A medical cabinet carries an arm on two upright side sheets. They need a cross wall near the front, which also holds the electrics. Datum: x rearward, y sideways from the middle, z up from the floor, in mm.
- Brace the sheets (inner faces y = ±255) against 700 N sideways at the top. Their M6 screws come from outside at x = −209, z = 135, 280, 430, 575, 713. Height free: z 112 to 745.
- Front face at x = −236, against four cover blocks; M5 screws from behind at y = ±228, z = 150 and 720.
- Rear face, M4 at (y, z): (−218, 675), (−42, 675), (0, 561), (0, 649), (−120, 530), (−120, 555), (−120, 580), (−170, 370), (170, 200). M3: y = 55 and 205, z = 620 and 710.
- Clear a transformer 180 across, centred at x = −205, up to z = 190.
- Pass 400 cm² of cooling air below z = 500.
- A shelf starts at x = −190.
- 100 a year, indoors.

The wall works in shear, so one flat sheet does it: 3 mm S235, laser-cut and bent, zinc-plated. Two flanges, 41 mm deep overall, meet the side sheets and end 5 mm before the shelf.

An arch 200 mm wide and up to z = 205 leaves 15 mm above the transformer. A window of 200 by 230 mm passes about 457 cm² of air. Beside it two strips of 155 mm remain. Each takes 350 N over half the window's height: 350 × 115 / 12,000 mm³ = 3.4 MPa. The inside corners of both openings have a 20 mm radius.

The side screws can only be reached from outside, so the flanges carry ten M6 clinch nuts. Nine M4 clinch nuts take the electrics and earth terminals. The light circuit board needs only M3 threads in the sheet. Nut holes are drilled after bending, so that the bend's spread doesn't move them.

CAD program (FreeCAD, mm):

```python
"""Bulkhead. The frame's front shear wall, from base to top, with an arch over the transformer and a window for the cooling air."""

import FreeCAD as App
import Part
from FreeCAD import Vector

FRONT_BLOCK_Y = 228
FRONT_BLOCK_ZS = (150, 720)
SHEET, BEND_R = 3, 4
FRAME_X = -85
FRAME_HALF = 258
WALL_X, WALL_ZS, WALL_SCREW_X, WALL_SCREW_ZS = -233, (114, 738), 124, (135, 280, 430, 575, 713)
WALL_OPENING, WALL_ARCH, WALL_WINDOW = 200, 205, (250, 480)
WALL_EARTHS = {"inlet": (-120, 555, 0), "generator": (-170, 370, -90), "base": (170, 200, -90), "arm": (-120, 580, 0), "panel": (-120, 530, 0)}
SUPPLY_AT, SUPPLY_FEET = (-130, 675), [(-88, 0), (88, 0)]
CONTACTOR_AT, CONTACTOR_FEET = (0, 605), [(0, -44), (0, 44)]
BOARD_AT = (130, 665)
BOARD_HOLES = [(x, y) for x in (-75, 75) for y in (-45, 45)]
CLINCH = {4: (5.4, 7.9, 2), 6: (8.7, 11, 4)}  # self-clinching nuts: shank, body, height
X, Y = Vector(1, 0, 0), Vector(0, 1, 0)


def upright(x0, x1, half, z0, z1, r):
    """A block with its two upright edges at x0 rounded."""
    block = Part.makeBox(x1 - x0, 2 * half, z1 - z0, Vector(x0, -half, z0))
    middle = (z0 + z1) / 2
    edges = [e for e in block.Edges
             if abs(e.CenterOfMass.x - x0) < 1e-4 and abs(e.CenterOfMass.z - middle) < 1e-4]
    return block.makeFillet(r, edges)


def plain(at, along, d, depth):
    return Part.makeCylinder(d / 2, depth + 0.4, at - along * 0.2, along)


def clinched(nuts):
    """Holes for clinch nuts at (thread, point on the sheet's far face, the way out)."""
    return [plain(at, out * -1, CLINCH[d][0], SHEET) for d, at, out in nuts]


def shifted(centre, points):
    return [(centre[0] + a, centre[1] + b) for a, b in points]


FRAME_INNER = FRAME_HALF - SHEET
WALL_SCREWS = [(Vector(FRAME_X - WALL_SCREW_X, side * FRAME_HALF, z), Y * side) for z in WALL_SCREW_ZS for side in (1, -1)]
ELECTRIC_SCREWS = shifted(SUPPLY_AT, SUPPLY_FEET) + shifted(CONTACTOR_AT, CONTACTOR_FEET)
FRONT_SCREWS = [(side * FRONT_BLOCK_Y, z) for z in FRONT_BLOCK_ZS for side in (1, -1)]
WALL_NUTS = [(6, at - out * (2 * SHEET), out * -1) for at, out in WALL_SCREWS]
WALL_NUTS += [(4, Vector(WALL_X - SHEET, p[0], p[1]), X * -1) for p in [*ELECTRIC_SCREWS, *WALL_EARTHS.values()]]
WALL_HOLES = clinched(WALL_NUTS)
WALL_HOLES += [plain(Vector(WALL_X, y, z), X * -1, 6, SHEET) for y, z in FRONT_SCREWS]
WALL_HOLES += [plain(Vector(WALL_X, y, z), X * -1, 3, SHEET) for y, z in shifted(BOARD_AT, BOARD_HOLES)]  # tapped M3

half = WALL_OPENING / 2
bulkhead = upright(WALL_X - SHEET, WALL_X + 38, FRAME_INNER, WALL_ZS[0], WALL_ZS[1], BEND_R + SHEET)
bulkhead = bulkhead.cut(upright(WALL_X, WALL_X + 48, FRAME_INNER - SHEET, WALL_ZS[0] - 10, WALL_ZS[1] + 10, BEND_R))
for z0, z1 in ((WALL_ZS[0] - 30, WALL_ARCH), WALL_WINDOW):
    opening = Part.makeBox(4 * SHEET, WALL_OPENING, z1 - z0, Vector(WALL_X - 2 * SHEET, -half, z0))
    corners = [e for e in opening.Edges if abs(e.CenterOfMass.x - WALL_X) < 1e-4]
    bulkhead = bulkhead.cut(opening.makeFillet(20, corners))
bulkhead = bulkhead.cut(WALL_HOLES)

result = bulkhead
Part.show(result)
```
